What fixes our cable lock to the door? This part alone. Each lock has two plates, one on the door and one on the frame, and each needs one: 400,000 a year.

The plate's back is flat ABS, 54.5 × 65.5 mm with 8.5 mm corners. The other side is painted steel, melamine or glass, flat but not perfectly so. Nobody may drill, and the user fits it by hand in one go.

On the lock's side the cable pulls with up to 200 N, parallel to the door and across the plate's short side, 14 mm above the plate's back. The same tug can also come straight off the door, 28 mm from the plate's centre across its short side and 8 mm along its long side. It is used indoors at 0 to 50 °C and wiped with a damp cloth. The edge shouldn't show or collect dirt.

Slightly uneven surfaces and fitting by hand call for double-sided acrylic foam tape. The foam, 1 mm thick, follows small unevenness and spreads the load. It is die-cut in a plain outline with round corners.

The pad stays 1 mm inside the plate's edge all round, so it is hidden and a cloth doesn't catch it. That leaves 52.5 × 63.5 mm with 7.5 mm corners, about 33 cm².

A 200 N pull along the door gives 200 / 3,290 = 0.06 MPa of shear. Its height above the tape adds about 0.1 MPa of tension at one edge. A tug straight off the door is the worst case: 0.06 MPa direct, 0.19 MPa from the 28 mm lever and 0.05 MPa from the 8 mm one, nearly 0.3 MPa near a corner. Foam tape bears such a load far better for a moment than for hours, so both cases need testing, warm as well as cold.

The model, in FreeCAD:

```python
"""Pad."""

import FreeCAD as App
import Part
from FreeCAD import Vector

PLATE_W = 54.5
PLATE_L = 65.5
PLATE_R = 8.5
PAD_T = 1
PAD_INSET = 1
thickness = PAD_T

width = PLATE_W - 2 * PAD_INSET
length = PLATE_L - 2 * PAD_INSET

pad = Part.makeBox(width, length, thickness, Vector(-width / 2, -length / 2, -thickness))
corners = [
    e
    for e in pad.Edges
    if abs(e.Vertexes[0].Z - e.Vertexes[1].Z) > thickness / 2
]
result = pad.makeFillet(PLATE_R - PAD_INSET, corners)

Part.show(result)
```
